- Job: stand across the throat of a bag closing head, behind the needle, and keep a sack mouth that leans over out of the presser levers.
- Datum: x is the distance from the plate along which the sack runs; z is the height above the head's underside.
- Mounting: a machined face square to the feed, x 102 to 156, z 52 to 134, with M5 threads at x 120, z 110 and z 126.
- Sack: passes at x 0 to 13.
- Presser bracket: on the same face, x 108 to 150, up to z 90.
- Presser lever: crosses the deflector's plane between x 20 and 60, its top at z 39.
- Throat roof: z 183.
- Load: a leaning mouth pushes with about 10 N along the feed, at worst on the lowest free end.
- Dusty air; 400 a year.

A barrier in one plane needs no bend, so I cut it from 2 mm DC01 sheet by laser, tumble it and paint it. A bar 35 mm high runs from the two screws to x 24, which leaves 11 mm beside the thickest sack. Its lower edge lies at z 100, 10 mm above the bracket.

That alone would leave the space over the lever open. So a finger 15 mm wide hangs down from the bar, between x 34 and 49, and ends at z 42, 3 mm above the lever.

With 10 N on its end the finger bends by 10 x 58 = 580 Nmm. Its section modulus is 15 x 2² / 6 = 10 mm³, which makes 58 MPa, well within mild sheet. The bar's outer corners are rounded by 2 mm, because sacks and hands brush past them. Both screw holes are 5.5 mm.

CAD program (OpenSCAD, mm):

```openscad
// Deflector, drawn flat as seen from the needle: X is the brief's x with a minus sign, Y is the brief's z.

$fn = 96;

SHEET = 2;
DEFLECTOR_SCREWS = [[-120, 110], [-120, 126]];

function unit(v) = v / norm(v);

// Points of the arc of radius r that rounds corner p between its neighbours a and b.
function arc(a, p, b, r) =
    let (
        u = unit(a - p),
        v = unit(b - p),
        half = acos(u * v) / 2,
        centre = p + unit(u + v) * r / sin(half),
        from = p + u * r / tan(half) - centre,
        start = atan2(from.y, from.x),
        sweep = sign(cross(v, u)) * (180 - 2 * half),
        steps = ceil($fn * abs(sweep) / 360)
    )
    [for (i = [0 : steps])
        let (t = start + sweep * i / steps)
        centre + r * [cos(t), sin(t)]];

function xy(c) = [c[0], c[1]];

// A polygon; a corner [u, v, radius] is rounded.
module outline(corners) {
    n = len(corners);
    polygon([
        for (i = [0 : n - 1])
            let (c = corners[i])
            each len(c) > 2
                ? arc(xy(corners[(i + n - 1) % n]), xy(c), xy(corners[(i + 1) % n]), c[2])
                : [c]
    ]);
}

module deflector() {
    linear_extrude(SHEET)
        difference() {
            outline([
                [-130, 135, 2], [-24, 135, 2], [-24, 100, 2], [-30, 100, 1],
                [-30, 105, 1.9], [-34, 105, 1.9], [-34, 46], [-37, 42, 1],
                [-49, 51, 2], [-49, 100, 2], [-130, 100, 2]
            ]);
            for (p = DEFLECTOR_SCREWS)
                translate(p) circle(d = 5.5);
        }
}

deflector();
```
